Cylinder of a 150 Hz air motor whose piston is its own valve. Heights in mm from its standing face; 400 a year.

- Piston: hardened steel, ringless, 0.02 play. Head 17.98, 8 long, edges broken 0.2; stem 7.98. Stroke 8.
- Measured down from the head's lower face: the stem's feed hole has its top edge at 14.8, its recess runs from 1.9 to 9.8, and the stem ends at 24.5.
- Feeds and exhausts all change over 3.3 above the bottom of the stroke. Above that, the hole is fed and the underside exhausts; below, the reverse.
- Distributor: face at 42, with a 17.97 spigot 3 long. Delivers 6 bar at radius 11.6, right; 2.5 dowel at radius 11.6, 45 degrees towards the rear, 2.5 proud.
- Motor base: carries the standing face. Shank inside it: 12 mm socket, 3.5 deep, its mouth 0.5 below that face.
- Sleeve: 29 bore; exhaust rises inside it.
- The blade guide below needs oily air.

A ringless steel piston needs a bearing metal around it, so the cylinder is phosphor bronze. It is turned and ported, then both bores are honed in line.

The floor lies at 42 − 3 − 8 − 8 = 23. The changeover then places every edge:

- Supply groove from 23 + 3.3 − 14.8 = 11.5 to 23 + 3.3 − 9.8 = 16.5.
- Two 1.8 mm exhausts start at 26.5, where the head's lower edge stands.
- Two 3 mm exhausts end at 34.1, where its upper edge stands.

Supply runs down a 2.8 mm drilling in the wall, with 1.2 mm left to the 18 mm bore. A cross drilling, plugged at its M4 mouth, joins it to the groove.

Two flats, 25 across, carry the exhaust upward. A small breather at 2.5 lets the stem pump oily air down to the guide. An 11.97 mm tail centres the cylinder in the shank.

The part in CadQuery (millimetres):

```python
"""Cylinder."""

import cadquery as cq
import math

DOWN = (0, 0, -1)
RIGHT = (1, 0, 0)
FRONT = (0, -1, 0)


def polar(radius, angle, z=0):
    return radius * math.cos(math.radians(angle)), radius * math.sin(math.radians(angle)), z


M4 = 4
DRILL_POINT = 0.5 / math.tan(math.radians(59))  # length of a drill's point, in diameters
EDGE = 0.3
SLIP = 0.03
STROKE = 8
BODY_D = 33
STUD_RELIEF_W = 1.1
TAIL_D = 12
TAIL_L = 3.5
MOTOR_D, MOTOR_FLATS = 28.8, 25  # the exhaust rises along the flats
BORE_D, VALVE_D, FLOOR_Z, HEAD_T, HEAD_EDGE, COVER_L = 18, 8, 23, 8, 0.2, 3
CYLINDER_L = FLOOR_Z + STROKE + HEAD_T + COVER_L
CHANGEOVER = 3.3  # above the bottom of the stroke
LOWER_EXHAUST_D, UPPER_EXHAUST_D = 1.8, 3
LOWER_EXHAUST_Z = FLOOR_Z + CHANGEOVER + HEAD_EDGE + LOWER_EXHAUST_D / 2
UPPER_EXHAUST_Z = FLOOR_Z + CHANGEOVER + HEAD_T - HEAD_EDGE - UPPER_EXHAUST_D / 2
DISH_D, DISH_DEPTH = 11, 0.3  # in the floor: lets the air reach a piston that rests there
SUPPLY_Z = 14
SUPPLY_W = 5
DUCT_D = 2.8
DUCT_R = 11.6
PORT_D = 3.3
PLUG_THREAD_L = 5.5
DOWEL_D = 2.5
DOWEL_ANGLE = 45
# grooves: root diameter, bottom, width
SUPPLY_GROOVE = (10, SUPPLY_Z - SUPPLY_W / 2, SUPPLY_W)
BORE_RELIEF = (BORE_D + 0.4, FLOOR_Z, STUD_RELIEF_W)
# drillings: at, along, diameter, depth, thread diameter, thread depth
SUPPLY_DUCT = ((DUCT_R, 0, CYLINDER_L), DOWN, DUCT_D, CYLINDER_L - SUPPLY_Z - 1)
SUPPLY_PORT = ((-MOTOR_D / 2, 0, SUPPLY_Z), RIGHT, PORT_D, MOTOR_D / 2 + DUCT_R + 0.7, M4, PLUG_THREAD_L)
EXHAUST_PORTS = [((0, side * MOTOR_FLATS / 2, z), (0, -side, 0), d, 4)
                 for side in (-1, 1)
                 for d, z in ((LOWER_EXHAUST_D, LOWER_EXHAUST_Z), (UPPER_EXHAUST_D, UPPER_EXHAUST_Z))]
BREATHER = ((0, MOTOR_FLATS / 2, 2.5), FRONT, LOWER_EXHAUST_D, 9)  # the stem draws oily exhaust in and drives it down to the guide
DOWEL_SOCKET = (polar(DUCT_R, DOWEL_ANGLE, CYLINDER_L), DOWN, DOWEL_D + 0.1, 3)
# contours (diameter, z), with their chamfers drawn out
CYLINDER_OUTSIDE = [
    (TAIL_D - SLIP - 2 * EDGE, -TAIL_L), (TAIL_D - SLIP, -TAIL_L + EDGE), (TAIL_D - SLIP, 0),
    (MOTOR_D - 2 * EDGE, 0), (MOTOR_D, EDGE),
    (MOTOR_D, CYLINDER_L - EDGE), (MOTOR_D - 2 * EDGE, CYLINDER_L)]
CYLINDER_INSIDE = [
    (VALVE_D + 2 * EDGE, -TAIL_L), (VALVE_D, -TAIL_L + EDGE),
    (VALVE_D, FLOOR_Z - DISH_DEPTH - EDGE), (VALVE_D + 2 * EDGE, FLOOR_Z - DISH_DEPTH),
    (DISH_D, FLOOR_Z - DISH_DEPTH), (DISH_D, FLOOR_Z), (BORE_D, FLOOR_Z),
    (BORE_D, CYLINDER_L - EDGE), (BORE_D + 2 * EDGE, CYLINDER_L)]


def turned(points):
    """The solid that a closed profile (radius, z) sweeps about the Z axis."""
    return cq.Workplane("XZ").polyline(points).close().revolve(360, (0, 0, 0), (0, 1, 0))


def drilled(at, along, d, depth, thread_d=None, thread_depth=0):
    """The room that a hole takes, with its thread and the drill's point."""
    wall = [(d / 2, 0)]
    if thread_d:
        wall = [(thread_d / 2, 0), (thread_d / 2, thread_depth), (d / 2, thread_depth)]
    room = turned([(0, 0), *wall, (d / 2, depth), (0, depth + DRILL_POINT * d)])
    return room.val().moved(cq.Plane(origin=at, normal=along).location)


cylinder = turned([(d / 2, z) for d, z in CYLINDER_OUTSIDE + CYLINDER_INSIDE[::-1]])
for root_d, z0, width in (SUPPLY_GROOVE, BORE_RELIEF):
    cylinder = cylinder.cut(cq.Workplane("XY", origin=(0, 0, z0)).circle(root_d / 2).extrude(width))

# the two flats
cylinder = cylinder.intersect(cq.Workplane("XY").box(2 * BODY_D, MOTOR_FLATS, 3 * CYLINDER_L))

for hole in (SUPPLY_DUCT, DOWEL_SOCKET, BREATHER, SUPPLY_PORT, *EXHAUST_PORTS):
    cylinder = cylinder.cut(drilled(*hole))

result = cylinder
```
